Each wheel of a classroom rover needs a tyre that grips smooth floors and carpet yet lets the rover turn on the spot by skidding; that makes 8,000 a year. It goes on a plastic rim with a 49.6 mm seat between flanges 53 mm in diameter, 1.5 mm thick and 23 mm apart, and is fitted without glue. A well 1.6 mm deep breaks the seat, and leaves 4.7 mm of it beside the outboard flange and 7.2 mm beside the inboard one. The axle must run 32.5 mm above the floor. Measured from the rim's middle, bolt heads lie 15.1 mm inboard. A wheel carries up to 5 N, and its tyre skids at about 0.15 N m, before which it must not slip on the rim.

With no glue, the tyre's own tension has to hold it. The beads are moulded to 48.1 mm and stretch by 1.5 mm, or 3%, on the seat. I estimate a grip of about three times the 0.15 N m at which the tread skids; that is to be tested. Each bead is 3 mm wide and sits against its flange.

TPE is injection moulded and soft enough to stretch off the core, which allows a hollow tyre. A 1.9 mm wall gives a little under the wheel's load and saves material over a solid ring.

The outside is 65 mm in diameter and 26 mm wide, which leaves 2.1 mm to the bolt heads. The tread falls by 1.7 mm toward the shoulders, so the middle carries the load on a hard floor and the edges scrub less in a turn. Twenty-four rows of blocks, 0.7 mm high, form a chevron with a square block on each shoulder.

The part in CadQuery (millimetres):

```python
"""Tyre. Hollow, drawn unstretched: its two beads grip the rim between the flanges."""

import cadquery as cq

BOTH = (-1, 1)
WHEEL_D, WHEEL_W = 65, 26
RIM_D = 53
RIM_FLANGE = 1.5
BEAD_D, BEAD_W = 49.6, 3  # the tyre's seat between the flanges
BEAD_STRETCH = 1.5  # 3%: it grips with about three times the 0.15 N m at which the tyre skids
TREAD_ROWS, TREAD_DEPTH, TREAD_BLOCK, TREAD_SKEW = 24, 0.7, 5.6, 3.5
TREAD_INNER, TREAD_SHOULDER = (1.5, 6.6), (8.2, 12.5)  # from and to, across the tyre
TYRE_CROWN = 1.7  # how far the tread falls to its shoulders
TYRE_WALL = 1.9


def tread_radius(top, across):
    return top - TYRE_CROWN * (2 * across / WHEEL_W) ** 2


def crown_line(top, side):
    """Three points of the tread's arc across the tyre."""
    return [(tread_radius(top, z), z) for z in (-side, 0, side)]


side, bead, lip = WHEEL_W / 2, (BEAD_D - BEAD_STRETCH) / 2, RIM_D / 2 + 0.1
flange, carcass = side - RIM_FLANGE, WHEEL_D / 2 - TREAD_DEPTH
lining, inside = carcass - TYRE_WALL, side - TYRE_WALL
pitch, top_of_blocks = 360 / TREAD_ROWS, WHEEL_D - tread_radius(WHEEL_D / 2, TREAD_INNER[0])

# one row of tread: two slanted blocks that make a chevron, and a square one on each shoulder
outer = crown_line(top_of_blocks, side)
inner = crown_line(carcass - 0.5, side)[::-1]
band = (
    cq.Workplane("XZ")
    .moveTo(*outer[0])
    .threePointArc(outer[1], outer[2])
    .lineTo(*inner[0])
    .threePointArc(inner[1], inner[2])
    .close()
    .revolve(2 * pitch, (0, 0), (0, 1))
    .rotate((0, 0, 0), (0, 0, 1), -pitch)
)
outlines = cq.Workplane("YZ")
for way in BOTH:
    for (near, far), lead, trail in (TREAD_INNER, TREAD_SKEW / 2, -TREAD_SKEW / 2), (TREAD_SHOULDER, -1, -1):
        outlines = outlines.polyline([
            (lead - TREAD_BLOCK / 2, way * near), (lead + TREAD_BLOCK / 2, way * near),
            (trail + TREAD_BLOCK / 2, way * far), (trail - TREAD_BLOCK / 2, way * far),
        ]).close()
blocks = band.intersect(outlines.extrude(WHEEL_D))

shoulder = tread_radius(carcass, side - 0.25)
wall = [
    (shoulder, side - 0.25), (shoulder - 0.6, side), (lip + 0.2, side), (lip, flange + 0.1), (bead, flange),
    (bead, flange - BEAD_W), (RIM_D / 2 + 0.5, flange - BEAD_W + 0.3), (tread_radius(lining, inside), inside),
]
other_wall = [(r, -z) for r, z in reversed(wall)]
tyre = (
    cq.Workplane("XZ")
    .moveTo(*other_wall[-1])
    .threePointArc((carcass, 0), wall[0])
    .polyline(wall[1:], includeCurrent=True)
    .threePointArc((lining, 0), other_wall[0])
    .polyline(other_wall[1:-1], includeCurrent=True)
    .close()
    .revolve(360, (0, 0), (0, 1))
)
# a fine rib round the middle
rib = cq.Workplane("XZ").moveTo(carcass, 0).rect(0.5, 0.5).revolve(360, (0, 0), (0, 1))

tread = cq.Workplane("XY")
for row in range(TREAD_ROWS):
    tread.add(blocks.rotate((0, 0, 0), (0, 0, 1), pitch * (row + 0.5)))

result = tyre.union(rib).union(tread)
```
